Design the insulating block that carries eight screw terminals over one end of a potted transformer.

Datum: the core's end face and the rim of the resin cup below.

- The core's top is 9.5 mm above the rim. At the rim the cup's opening reaches 31.8 mm out and is 57.2 mm wide; 2.5 mm lower, 30.6 and 54.9 mm. 11 mm below the rim a step narrows it from 29.2 to 24.2 mm out.
- Resin is poured after the block is seated, to 1 mm below the rim, and must hold the block.
- Four terminals join the winding, with solder eyes 16 mm below their seats and in the resin. Four are spares.
- Terminals: pitch 13 mm, plates 10.4 mm wide, 1 x 5 mm tails 5 mm behind the screw. Brass inserts, set hot, are 4.8 mm wide without their knurls and 6.35 mm long; screw tips reach 6.5 mm deep.
- Each screw carries a wire clamp 7.6 mm wide. Its straight back edge, 5.6 mm behind the screw, slides on a wall that keeps it square.
- Jumpers straddle the winding row's barriers. Inside they are 8.75 mm high from the terminals' seats, 3.1 mm wide up to 5 mm and 1.6 mm wide at the top.
- Loads: 0.9 N m, 80 N push, 50 N wire pull, 480 V.
- Room: 39 mm out, 42 mm up, 60 mm wide beyond 5 mm from the core.

Flame-resistant; one slide; 80,000 a year.

Eight bays at 13 mm don't fit in 60 mm, so they stand in two tiers of four. The winding row is outermost, 10.6 mm above the rim, so its eyes lie 5.4 mm below the rim, inside the resin. The spare row is 14.1 mm higher.

PBT-GF30 V0 is moulded with the barriers along the pull and the inside cored to 1.5 mm walls. Barriers rise 7.8 mm above each deck. Bay walls leave 10.9 mm for a 10.4 mm plate, so it can't turn.

Each insert sits in a closed well 7.6 mm deep, clear of the screw's tip, with 2 mm of plastic on either side. The boss also guides the tail.

A lip lies on the core, ledges sit on the rim and a skirt centres the block. Two webs go 9 mm into the resin, and a notch in each locks there against an upward pull. The slide forms these notches. Resin enters through a 3.6 mm wide port in the outer wall.

The part in CadQuery (millimetres):

```python
"""Terminal block."""

from math import radians, tan
import cadquery as cq

DRAFT = tan(radians(1))  # walls of mouldings
RIB_DRAFT = tan(radians(0.6))  # ribs, bores and seats
SHUT_DRAFT = tan(radians(3))  # edges along which the mould's halves shut
WALL, ROOT_R = 1.5, 0.5  # of cups and blocks
CORE_W = 76.2
BLOCK_L, BLOCK_W, BLOCK_R = 31.1, 55.6, 5.3
LOW_DECK, TOP_DECK, TOWER_IN, TOWER_OUT = 10.6, 24.7, 3.5, 19.1
SKIRT_H, SKIRT_IN = 2.5, 0.7  # the skirt centres the block in the cup's flare
ANCHOR_IN, ANCHOR_OUT, ANCHOR_H = 19.3, 28.8, 10  # two webs reach deep into the resin
KEY_X, KEY_Z, KEY_H = 25.3, -5.5, 2.6  # the resin locks into a notch in each
PORT_W, PORT_H = 3.6, 4  # the resin is metered in and topped up through a port in the outer wall
LIP_Z, LIP_L, LIP_W, GUSSET, GUSSET_T = 9.5, 3.1, 63.4, 4, 1.2  # the lip lies on the core
POLES, PITCH, LOW_SCREW, TOP_SCREW = 4, 13, 26.2, 15.2
BACK_X, BACK_R, BAY_H, BAY_WALL, SET_BACK = 7.9, 1, 4.7, 2, 0.1
FIN_T, FIN_H, FIN_R, TOP_FIN_X, LOW_FIN_X, FIN_DROP = 1, 7.8, 3, 22.3, 33.5, 2.5
END_WALL_Y, END_WALL_X, END_WALL_R = 25.5, 26.7, 2.5
LEDGE_X, LEDGE_L, LEDGE_H, LEDGE_OUT = 13.3, 14.8, 2, 1.8
LUG_PITCH, LUG_L, LUG_H, LUG_OUT = 10.5, 3.3, 4.3, 1.4
MARK_X, MARK, MARK_DEPTH = 5.9, 3, 0.4  # sunk fields for the terminals' numbers
WELL_DEPTH, WELL_FLOOR = 7.6, 1.2  # a closed well for each nut and the tip of its screw
BOSS_W, BOSS_R, TAIL_WALL, TAIL_PLAY = 8.8, 2, 1.2, 0.2  # the boss round it, through which a terminal's tail slips
BOSS_H, BAY_BACK = WELL_DEPTH + WELL_FLOOR, TOP_SCREW - BACK_X - WALL  # each bay's back wall stands that far behind its screw
TERMINAL_T = 1
TERMINAL_BEND = 0.8
TAIL_X = 5
TAIL_W = 5
NUT_D = 4.8
LIP_TOP = LIP_Z + WALL
BAYS = [(k - (POLES - 1) / 2) * PITCH for k in range(POLES)]
TIERS = [(LOW_SCREW, LOW_DECK, BLOCK_L - LOW_DECK * DRAFT),  # the screws' x, the deck's height and its outer edge
         (TOP_SCREW, TOP_DECK, TOWER_OUT - (TOP_DECK - LOW_DECK) * DRAFT)]


def row(shape, pitch, count):
    """Copies of a shape in a row along y, centred on y = 0."""
    return cq.Workplane("XY").rarray(1, pitch, 1, count).eachpoint(shape.val())


def tub(reach, width, radius, rows):
    """A body with round corners, reaching both ways along x, through rows of (z, inset)."""
    sections = [
        cq.Sketch()
        .rect(2 * (reach - inset), width - 2 * inset)
        .vertices()
        .fillet(radius - inset)
        .moved(cq.Location(cq.Vector(0, 0, z)))
        for z, inset in rows
    ]
    return cq.Workplane("XY").placeSketch(*sections).loft(ruled=True)


def rib(corners, thickness, draft=RIB_DRAFT):
    """An upright plate through corners (x, z) or (x, z, radius), of that thickness at its top and drafted downward."""
    low, top = min(c[1] for c in corners), max(c[1] for c in corners)
    side = [(thickness / 2 + (top - z) * draft, z) for z in (low - 1, top + 1)]
    plate = (
        cq.Workplane("XZ", origin=(0, CORE_W, 0))
        .polyline([c[:2] for c in corners])
        .close()
        .extrude(2 * CORE_W)
    )
    for x, z, radius in (c for c in corners if len(c) == 3):
        plate = plate.edges(cq.selectors.NearestToPointSelector((x, 0, z))).fillet(radius)
    drafted = (
        cq.Workplane("YZ", origin=(-CORE_W, 0, 0))
        .polyline(side + [(-y, z) for y, z in side[::-1]])
        .close()
        .extrude(2 * CORE_W)
    )
    return plate.intersect(drafted)


def block_steps(wall, foot, *radius):
    """The block's two tiers, that far inside its skin; its back begins at x = foot."""
    lip, low, top = LIP_TOP - wall, LOW_DECK - wall, TOP_DECK - wall
    inner, outer = TOWER_IN + wall, TOWER_OUT - wall
    return rib([(foot, -SKIRT_H), (BLOCK_L + 1, -SKIRT_H), (BLOCK_L + 1, low), (outer, low), (outer - (top - low) * DRAFT, top, *radius),
                (inner + (top - lip) * DRAFT, top, *radius), (inner, lip), (wall, lip, *radius)], CORE_W)


def lower_back(wall):
    """Behind the lower bays the tower's wall steps out to guide their clamps; that far inside its skin"""
    x, low, top = LOW_SCREW - BAY_BACK - wall, LOW_DECK - wall - 1, TOP_DECK - wall
    return rib([(TOP_SCREW, low), (x + DRAFT, low), (x - (TOP_DECK - LOW_DECK) * DRAFT, top), (TOP_SCREW, top)], 2 * (BAYS[-1] - wall) + BOSS_W)


def boss(start, end, deck):
    """The boss under one bay."""
    shape = tub((end - start) / 2, BOSS_W, BOSS_R, [(deck - BOSS_H, BOSS_H * RIB_DRAFT), (deck, 0)])
    return shape.translate(((start + end) / 2, 0, 0))


def well(depth):
    """The drafted hole for a nut, to that depth under the deck."""
    return cq.Workplane(obj=cq.Solid.makeCone(NUT_D / 2 - depth * RIB_DRAFT, NUT_D / 2, depth, cq.Vector(0, 0, -depth)))


def tail_socket():
    """The drafted socket for a terminal's tail, eased for the inside of its bend."""
    back, front, lean = -TAIL_X - (TERMINAL_T + TAIL_PLAY) / 2, -TAIL_X + (TERMINAL_T + TAIL_PLAY) / 2, BOSS_H * RIB_DRAFT
    return rib([(back, -BOSS_H), (front, -BOSS_H), (front + lean, -TERMINAL_BEND), (front + TERMINAL_BEND, 0), (back - lean, 0)],
               TAIL_W + TAIL_PLAY + 2 * lean, -RIB_DRAFT)


def key_notch(end):
    """The notch in the anchors, which opens outward as far as x = end."""
    near, far = KEY_H / 2, KEY_H / 2 + (end - KEY_X) * SHUT_DRAFT
    return rib([(KEY_X, KEY_Z - near, ROOT_R), (end, KEY_Z - far), (end, KEY_Z + far), (KEY_X, KEY_Z + near, ROOT_R)], 3 * PITCH, 0)


def anchor():
    """A web from the lower deck down into the resin, between two tails."""
    root, wall, lean = LOW_DECK - 1, BLOCK_L - 1, ANCHOR_H * DRAFT
    web = rib([(ANCHOR_IN, root), (ANCHOR_IN + 2 * lean, -ANCHOR_H, 1), (ANCHOR_OUT - lean, -ANCHOR_H, 1), (ANCHOR_OUT, KEY_Z + KEY_H / 2),
               (wall, -SKIRT_H), (wall, root)], WALL, -RIB_DRAFT)
    return web.cut(key_notch(BLOCK_L))


def block_room():
    room = (
        tub(BLOCK_L, BLOCK_W, BLOCK_R, [(z, WALL + z * DRAFT) for z in (-SKIRT_H, TOP_DECK)])
        .intersect(block_steps(WALL, WALL - LIP_TOP * DRAFT, ROOT_R))
        .union(lower_back(WALL))
    )
    for x, deck, edge in TIERS:
        room = room.cut(row(boss(x - TAIL_X - TERMINAL_T / 2 - TAIL_WALL, edge + 2 * WALL, deck), PITCH, POLES))
    port = rib([(LOW_SCREW, -SKIRT_H), (BLOCK_L + 1, -SKIRT_H), (BLOCK_L + 1 - PORT_H * SHUT_DRAFT, PORT_H), (LOW_SCREW, PORT_H)], PORT_W, DRAFT)
    return room.union(port)


def fin(start, radius):
    """A barrier between two bays, over both tiers."""
    top, low, foot = TOP_DECK + FIN_H, LOW_DECK + FIN_H, LOW_DECK - FIN_DROP
    lean = (top - low) * RIB_DRAFT
    root = [(start, TOP_DECK - 1), (TOWER_OUT - 1, TOP_DECK - 1), (TOWER_OUT - 1, LOW_DECK - 1), (BLOCK_L - 1, LOW_DECK - 1), (BLOCK_L - 1, foot - 1)]
    return rib(root + [(LOW_FIN_X + lean, foot + 1, FIN_R), (LOW_FIN_X, low, FIN_R), (TOP_FIN_X + lean, low),
                       (TOP_FIN_X, top, FIN_R), (start + lean, top, radius)], FIN_T)


def bay_wall(start, end, deck, thickness, radius):
    return rib([(start, deck - 1), (end, deck - 1), (end - BAY_H * DRAFT, deck + BAY_H, radius), (start, deck + BAY_H)], thickness)


def make_terminal_block():
    back = BACK_X + WALL / 2
    block = block_steps(0, (LIP_TOP + SKIRT_H) * RIB_DRAFT)
    gusset = rib([(TOWER_IN - GUSSET, LIP_TOP), (TOWER_IN + 1, LIP_TOP), (TOWER_IN + 1, LIP_TOP + GUSSET + 1)], GUSSET_T)
    block = block.union(row(gusset, (BLOCK_W - FIN_T) / 2, 3))
    # back wall of the upper bays
    block = block.union(cq.Workplane("XY", origin=(back, 0, TOP_DECK)).rect(WALL, CORE_W).extrude(BAY_H, taper=1))
    block = block.intersect(tub(BLOCK_L, BLOCK_W, BLOCK_R, [(-SKIRT_H, SKIRT_IN), (0, 0), (CORE_W, CORE_W * DRAFT)]))
    block = block.edges(">Z and |X").fillet(BACK_R)
    # lip, and the plate against the core's end face
    block = block.union(rib([(-LIP_L, LIP_Z), (0, LIP_Z), (LIP_Z * RIB_DRAFT, 0), (WALL + LIP_TOP * DRAFT, 0), (WALL, LIP_TOP), (-LIP_L, LIP_TOP)],
                            LIP_W, SHUT_DRAFT))
    block = block.union(lower_back(0))
    block = block.union(row(fin(BACK_X + SET_BACK, ROOT_R), 2 * PITCH, 2))
    block = block.union(fin(back, FIN_R + 1))
    for (_, deck, edge), start in zip(TIERS, (TOWER_OUT - 1, back)):
        block = block.union(row(bay_wall(start, edge - SET_BACK, deck, BAY_WALL, ROOT_R), PITCH, POLES - 1))
        block = block.union(row(bay_wall(start, min(END_WALL_X, edge - SET_BACK), deck, FIN_T, END_WALL_R), 2 * END_WALL_Y, 2))
    # ledges, which seat on the cup's rim
    block = block.union(
        cq.Workplane("XY", origin=(LEDGE_X, 0, 0))
        .rect(LEDGE_L, BLOCK_W + 2 * LEDGE_OUT)
        .extrude(LEDGE_H, taper=1)
    )
    # lugs for a clip-on finger guard
    block = block.union(
        cq.Workplane("XY", origin=(LEDGE_X, 0, 0))
        .rarray(LUG_PITCH, 1, 2, 1)
        .rect(LUG_L, BLOCK_W + 2 * LUG_OUT)
        .extrude(LUG_H, taper=1)
    )
    block = block.cut(block_room())
    block = block.union(row(anchor(), 2 * PITCH, 2))
    for x, deck, _ in TIERS:
        for hole in (well(WELL_DEPTH), tail_socket()):
            block = block.cut(row(hole.translate((x, 0, deck)), PITCH, POLES))
    mark = cq.Workplane("XY", origin=(MARK_X, 0, TOP_DECK - MARK_DEPTH)).box(MARK, MARK, MARK_DEPTH, centered=(True, True, False))
    return block.cut(row(mark, PITCH, POLES))


result = make_terminal_block()
```
